The hollow forearm of a foundry robot has two hand holes for reaching the cables. Each is closed by a flat steel cover, and the joint has to keep water out.

Datum: the middle of the hand hole.
- Hole: 96 × 34 mm, corners of 12 mm radius.
- Cover: 138 × 56 mm, corners of 12 mm radius, 3 mm thick.
- Four M6 screws at ±59 and ±19 mm. Their threads go through the forearm's wall and are sealed with thread locker.
- The seat on the forearm is milled flat. The cover carries no load.
- Wash-down, die spray, some oil mist, 50 °C air.
- Covers come off for service and go back on site.
- 2,000 a year.

Cover and hole give the outline and the window, so what I choose is the sheet. The cover carries nothing, and a soft flat joint is allowed: 3 mm closed-cell NBR sponge, held at 2 mm by a steel spacer round each screw. It stands oil and 50 °C. A liquid sealant would have to be scraped off and renewed on site each time; a loose gasket is simply laid back, and replaced once it springs back to less than 2.5 mm. Only the screws need fresh thread locker, as water that creeps in under their heads passes the gasket by.

A solid sheet of 1 mm wouldn't be tight midway between the screws, which are 118 mm apart along the long sides. To squeeze solid NBR by a tenth takes at least 0.5 MPa, or 5.5 N per mm of the 11 mm strip. Under that, half the cover's width, 28 × 3 mm, bows by 0.2 mm even if the screws hold its ends stiffly: twice the squeeze. The sponge presses with about 0.1 MPa, which bows the cover by 0.2 mm at most, out of a squeeze of 1 mm.

The spacers are pieces of their own. I ask the cover's designer for four with each cover, of 6.4 × 10 × 2 mm. The cover then stands 2 mm off its seat, and its M6 × 16 screws still reach 11 mm into the forearm.

The rubber is 11 mm wide along the long sides and 21 at the ends, where the screws are. Holes of 9.5 grip the spacers, which so stay in the sheet when the cover comes off. They leave 3.6 mm of sponge to the outer corner, enough for a sheet that lies loose and is lifted off.

All edges are cut in one stroke with a steel-rule die, which is cheap for a flat shape at this number.

CAD program (OpenSCAD, mm):

```openscad
// Tube cover gasket.

$fn = 96;

SPONGE = 3; // closed-cell NBR, drawn free; spacers round the screws hold it at 2
SPACER_HOLE = 9.5; // grips the steel spacers, 6.4 x 10 x 2, that carry the screws' force past the sponge

HATCH = [138, 56];
HATCH_R = 12;
HATCH_SCREWS = [for (sx = [-1, 1], sy = [-1, 1]) [sx * 59, sy * 19]];
HATCH_WINDOW = [96, 34];
HATCH_WINDOW_R = 12;

eps = 0.01;

module oblong(size, r) {
    offset(r = r)
        square([size[0] - 2 * r, size[1] - 2 * r], center = true);
}

module hatch_outline() {
    oblong(HATCH, HATCH_R);
}

difference() {
    linear_extrude(height = SPONGE)
        hatch_outline();

    translate([0, 0, -eps])
        linear_extrude(height = SPONGE + 2 * eps)
            oblong(HATCH_WINDOW, HATCH_WINDOW_R);

    for (at = HATCH_SCREWS)
        translate([at[0], at[1], -eps])
            cylinder(d = SPACER_HOLE, h = SPONGE + 2 * eps);
}
```
